This core turns in a quarter-turn cabinet lock, carries its code and passes up to 1.5 N m from the key to a driver; 300,000 a year. From the housing's nose, a 15.1 mm counterbore ends at 1.2, then a 12.1 bore tapers 0.5° a side, with a half ring groove (at least 7.4 in radius, 15.1 to 17.3) left by one 3.8 mm passage; two driver sockets 4.3 wide and 2.1 deep start at 17.9, 2.5 off the axis. Six plates, 5×11.7×1.2 mm, at 3, 5.5, 8, 10.5, 13 and 15.9, slide out 1.1 mm, up and down in turn, each on a 1.8 mm spring 3.6 off centre under a tab whose top is 2.5 above the plate's middle; the key, 2 mm thick, has an 8.6 mm neck that stops at 0.3 and a 6.3 mm blade with two grooves, 1×0.5 mm, 0.45 off the axis.

Six slots, six pockets and a shaped keyway in one small body point to die-cast zinc. The die halves part through the axis and form slots and pockets. Two slides form the keyway and meet in the middle slot. About 1 mm of metal stays between slots.

The body is 11.95 mm across and tapers with the bore. A 14.8 mm head sits in the counterbore, with a dish that guides the key's tip. The 2.3 × 8.8 mm mouth takes the key's neck, and the keyway widens behind the middle slot so that the neck, not the cut blade, carries a hard turn. Two ribs there fit the key's grooves.

Once the plates are loaded, a punch spreads each pocket's front edge into a lip, 1.4 × 0.45 mm, which ends the tab's stroke at 1.1 mm.

A lug of radius 7.1 runs in the ring groove. Two dogs, 4 mm wide, drive the sockets: 1,500 / (2 × 3.95) ≈ 190 N each, about 20 MPa of shear at the root.

CAD program (FreeCAD, mm):

```python
"""Core."""

from math import radians, sqrt, tan
import FreeCAD as App
import Part
from FreeCAD import Vector

DRAFT = 0.6
FIT_DRAFT = 0.5
LEAD_IN = 0.3
BARREL_L = 22
FLANGE_T = 3
SEAT_Z = 1.2
BACK_Z = BARREL_L + FLANGE_T
BORE_D = 12.1
BORE_PLAY = 0.15
HEAD_D, HEAD_R, FACE_Z, CROWN = 14.8, 0.4, -1.1, 0.6
MOUTH_W, MOUTH_H, MOUTH_R, KEYWAY_H, KEY_STOP_Z = 2.3, 8.8, 0.2, 6.6, 0.3
DISH_R, DISH_DEPTH = 3, 2
CORE_D, CORE_END_Z = BORE_D - BORE_PLAY, 17.7  # body, tapered like the bore
WAIST_W, WAIST_H = 2.2, 6.45  # the keyway widens again behind the middle wafer, so the key's neck takes the torque
WARD_W, WARD_X, WARD_Y = 0.6, 0.65, 0.85  # wards
BAYONET_X, BAYONET_W, BAYONET_R, BAYONET_Z = 4.1, 1.6, 7.1, 16.3  # lug beside the retainer
DOG_D, DOG_GAP, DOG_T, DOG_L = 10.5, 5.3, 4, 2  # driving dogs
SLOT_W, SLOT_T, POCKET_D, POCKET_X, POCKET_Y = 5.2, 1.4, 2, 3.6, -2.3  # wafer slots and spring pockets
STAKE_X, STAKE_W, STAKE_L, LIP_T = 3.5, 1.4, 1.7, 0.45  # staking: the punch's print and the lip that it spreads
CODE = (2, 2, 1, 3, 1)
FIRST_WAFER_Z, WAFER_PITCH, RETAINER_Z = 3, 2.5, 15.9
WAFER_W = 5
THROW = 1.1
SPRING_D = 1.8
TAB_X = POCKET_X + SPRING_D / 2
TAB_Y = 1
TAB_H = 1.5
LIP_Y = TAB_Y + TAB_H + THROW
WAFER_Z = [FIRST_WAFER_Z + i * WAFER_PITCH for i in range(len(CODE))]
WAIST_Z = WAFER_Z[len(CODE) // 2]
STATIONS = [(z, 180 * i) for i, z in enumerate([*WAFER_Z, RETAINER_Z])]  # sprung up and down in turn

X_AXIS, Z_AXIS = Vector(1, 0, 0), Vector(0, 0, 1)


def tapered(d, z):
    """The radius at depth z of the bore, or of what runs in it, from its diameter at the seat."""
    return d / 2 - (z - SEAT_Z) * tan(radians(FIT_DRAFT))


def rectangle(w, h, z):
    """A w x h outline around the z axis."""
    x, y = w / 2, h / 2
    return Part.makePolygon([Vector(-x, -y, z), Vector(x, -y, z), Vector(x, y, z), Vector(-x, y, z), Vector(-x, -y, z)])


def flared(w, h, length, draft):
    """A block that starts as w x h at the origin and widens by the draft on all four sides, or narrows if it is negative."""
    spread = 2 * length * tan(radians(draft))
    return Part.makeLoft([rectangle(w, h, 0), rectangle(w + spread, h + spread, length)], True, True)


def at_stations(shape):
    """A copy of the shape for each wafer and the retainer."""
    return [shape.rotated(Vector(), Z_AXIS, angle).translated(Vector(0, 0, z)) for z, angle in STATIONS]


def front_keyway():
    """The room for the blade, from the key's stop to the middle wafer."""
    room = flared(MOUTH_W, KEYWAY_H, WAIST_Z - KEY_STOP_Z, -FIT_DRAFT)
    return room.translated(Vector(0, 0, KEY_STOP_Z))


def rear_keyway():
    """The rest of that room, with a ward on each side."""
    length = BACK_Z - WAIST_Z
    room = flared(WAIST_W, WAIST_H, length, FIT_DRAFT)
    # The wards reach well into the walls
    ward = flared(2 * WARD_W, WARD_W, length, -FIT_DRAFT)
    for x, y in [(WARD_X + WARD_W, WARD_Y), (-WARD_X - WARD_W, -WARD_Y)]:
        room = room.cut(ward.translated(Vector(x, y, 0)))
    return room.translated(Vector(0, 0, WAIST_Z))


def wafer_room():
    """A slot from the side where its wafer is loaded, with the spring's pocket and a slit for the tab."""
    length = HEAD_D / 2 - POCKET_Y
    low, high = -SLOT_W / 2, TAB_X + SLOT_W - WAFER_W
    slit = flared(high - low, SLOT_T, length, DRAFT).rotated(Vector(), X_AXIS, -90)
    slit = slit.translated(Vector((low + high) / 2, POCKET_Y, 0))
    pocket = Part.makeCone(
        POCKET_D / 2,
        POCKET_D / 2 + length * tan(radians(DRAFT)),
        length,
        Vector(POCKET_X, POCKET_Y, 0),
        Vector(0, 1, 0),
    )
    return slit.fuse(pocket)


def mouth_outline(grow, z):
    """The mouth's rounded rectangle, grown on all sides."""
    return rectangle(MOUTH_W - 2 * MOUTH_R, MOUTH_H - 2 * MOUTH_R, z).makeOffset2D(MOUTH_R + grow).Wires[0]


def chamfered(before, corner, after):
    """The two points that replace a corner of the profile."""
    return [corner + (point - corner).normalize() * LEAD_IN for point in (before, after)]


staked = True

rim, tail, lean = HEAD_D / 2, CORE_END_Z + DOG_L, 0.05  # shoulders lean, for draft
crown_r = (rim**2 + CROWN**2) / (2 * CROWN)
crown_mid = Vector(rim / 2, 0, FACE_Z + crown_r - sqrt(crown_r**2 - (rim / 2) ** 2))
crown_center = Vector(0, 0, FACE_Z + crown_r)

# The rim's fillet touches the crown and the head's side
fillet_x = rim - HEAD_R
fillet_center = Vector(fillet_x, 0, crown_center.z - sqrt((crown_r - HEAD_R) ** 2 - fillet_x**2))
outward = (fillet_center - crown_center).normalize()
fillet_start = fillet_center + outward * HEAD_R
fillet_mid = fillet_center + (outward + X_AXIS).normalize() * HEAD_R
fillet_end = fillet_center + X_AXIS * HEAD_R

face_mid = Vector(0, 0, FACE_Z)
seat = Vector(CORE_D / 2, 0, SEAT_Z)
end = Vector(tapered(CORE_D, CORE_END_Z), 0, CORE_END_Z - lean)
dog_root = Vector(DOG_D / 2, 0, CORE_END_Z)
dog_end = Vector(DOG_D / 2, 0, tail - lean)
tail_mid = Vector(0, 0, tail)
side = Part.makePolygon([
    fillet_end,
    Vector(rim, 0, SEAT_Z - lean),
    seat,
    *chamfered(seat, end, dog_root),
    dog_root,
    *chamfered(dog_root, dog_end, tail_mid),
    tail_mid,
    face_mid,
])
profile = Part.Wire([
    Part.Arc(face_mid, crown_mid, fillet_start).toShape(),
    Part.Arc(fillet_start, fillet_mid, fillet_end).toShape(),
    *side.Edges,
])
core = Part.Face(profile).revolve(Vector(), Z_AXIS, 360)

# The tail is cut away but for the two driving dogs
around = Part.makeCylinder(DOG_D, DOG_L, Vector(0, 0, CORE_END_Z)).cut(
    Part.makeBox(CORE_D, DOG_T, DOG_L, Vector(-CORE_D / 2, -DOG_T / 2, CORE_END_Z))
)
between = Part.makeBox(DOG_GAP, CORE_D, DOG_L, Vector(-DOG_GAP / 2, -CORE_D / 2, CORE_END_Z))
core = core.cut(around).cut(between)

# Bayonet lug
lug = flared(BAYONET_W, BAYONET_W, BAYONET_R, -DRAFT).rotated(Vector(), X_AXIS, 90)
lug = lug.translated(Vector(BAYONET_X, 0, BAYONET_Z)).common(Part.makeCylinder(BAYONET_R, tail))
core = core.fuse(lug)

# Mouth, dish and keyway
mouth_l = KEY_STOP_Z - FACE_Z
mouth = Part.makeLoft(
    [mouth_outline(0, KEY_STOP_Z), mouth_outline(mouth_l * tan(radians(DRAFT)), FACE_Z)],
    True,
)
dish = Part.makeSphere(DISH_R, Vector(0, 0, FACE_Z + DISH_DEPTH - DISH_R))
core = core.cut(mouth).cut(dish).cut(front_keyway()).cut(rear_keyway())

# Wafer slots and spring pockets
slot = flared(SLOT_W, SLOT_T, CORE_D / 2, DRAFT).rotated(Vector(), X_AXIS, 90)
slot = slot.translated(Vector(0, POCKET_Y, 0)).fuse(wafer_room())
for tool in at_stations(slot):
    core = core.cut(tool)

if staked:
    # A flat punch spreads the front edge of each pocket into a lip, which covers the wafer's tab to the slot's middle
    ahead = Vector(STAKE_X - STAKE_W / 2, LIP_Y, -STAKE_L)
    punch = Part.makeBox(STAKE_W, POCKET_D, STAKE_L, ahead)
    lip = Part.makeBox(STAKE_W, LIP_T, STAKE_L, ahead)
    for tool in at_stations(punch):
        core = core.cut(tool)
    for piece in at_stations(lip):
        core = core.fuse(piece)

result = core.removeSplitter()
Part.show(result)
```
